A leaning chute of three rods and several rings feeds spheres into a drone's drop gear. This bracket ties its lowest ring to two feet on the drone's roof.

Datum: the ring's axis, on its upper face; x points away from the feet, mm.
- The ring is 51 outside and 37 inside; the bracket lies on it and is glued.
- 32 mm spheres roll through along the axis.
- Rods 5 mm thick pass at (-20,0) and (10,±17.3).
- The feet's tops lie in the same plane, with M3 threads at (-42,±31).
- A knock at the chute's top pushes the ring toward the feet with about 28 N.
- Used outdoors in sun, to 45 °C. Five a year.

Ring and feet share one plane, so a flat plate does the job and is loaded in its own plane. I cut it by laser from 3 mm acrylic and anneal it at 80 °C, because a cut edge under stress can craze. Each screw takes about 14 N; on 3 × 3 mm of hole that is 1.6 MPa.

The plate stops 2 mm past the ring's axis, which makes it a fork: it covers the half of the ring that faces the feet and stays clear of the two outer rods. Its opening is 38 mm, 1 mm wider than the ring's bore, so no edge stands in the spheres' way. A 6 mm notch clears the inner rod.

From the ring the plate widens to 76 mm, so that 7 mm remains from each screw's centre to the side edge. The outline's corners are rounded to 3 mm.

CAD program (build123d, mm):

```python
"""Chute bracket. A clear fork that lies on the lowest ring, whose axis is z."""

import math
from build123d import *

M3_CLEAR = 3.4
RING_OD = 51
RING_ID = 37
ROD_D = 5
ROD_CIRCLE = 20
BRACKET_T, BRACKET_REACH, FOOT_Y = 3, 42, 31
CUT = Mode.SUBTRACT


def sin(degrees):
    return math.sin(math.radians(degrees))


def cos(degrees):
    return math.cos(math.radians(degrees))


def polar(angle, radius):
    return radius * cos(angle), radius * sin(angle)


def outline(points, mode=Mode.ADD):
    """In the open sketch, the polygon through the points."""
    area = sum(a[0] * b[1] - a[1] * b[0] for a, b in zip(points, [*points[1:], points[0]]))
    Polygon(*(points if area > 0 else points[::-1]), align=None, mode=mode)


def circles(points, d, mode=CUT):
    """In the open sketch, a circle at each point."""
    with Locations(*points):
        Circle(d / 2, mode=mode)


ROD_SPOTS = [polar(a, ROD_CIRCLE) for a in (180, 60, -60)]  # (outward, sideways)

with BuildPart() as bracket:
    with BuildSketch() as plan:
        half = [(2, RING_OD / 2 + 1), (-BRACKET_REACH + 5, FOOT_Y + 7), (-BRACKET_REACH - 6, FOOT_Y + 7), (-BRACKET_REACH - 9, FOOT_Y / 3)]
        outline(half + [(x, -y) for x, y in half[::-1]])
        fillet(plan.vertices(), 3)
        circles([(0, 0)], RING_ID + 1)
        circles(ROD_SPOTS[:1], ROD_D + 1)
        circles([(-BRACKET_REACH, side * FOOT_Y) for side in (-1, 1)], M3_CLEAR)
    extrude(amount=BRACKET_T)

result = bracket.part
```
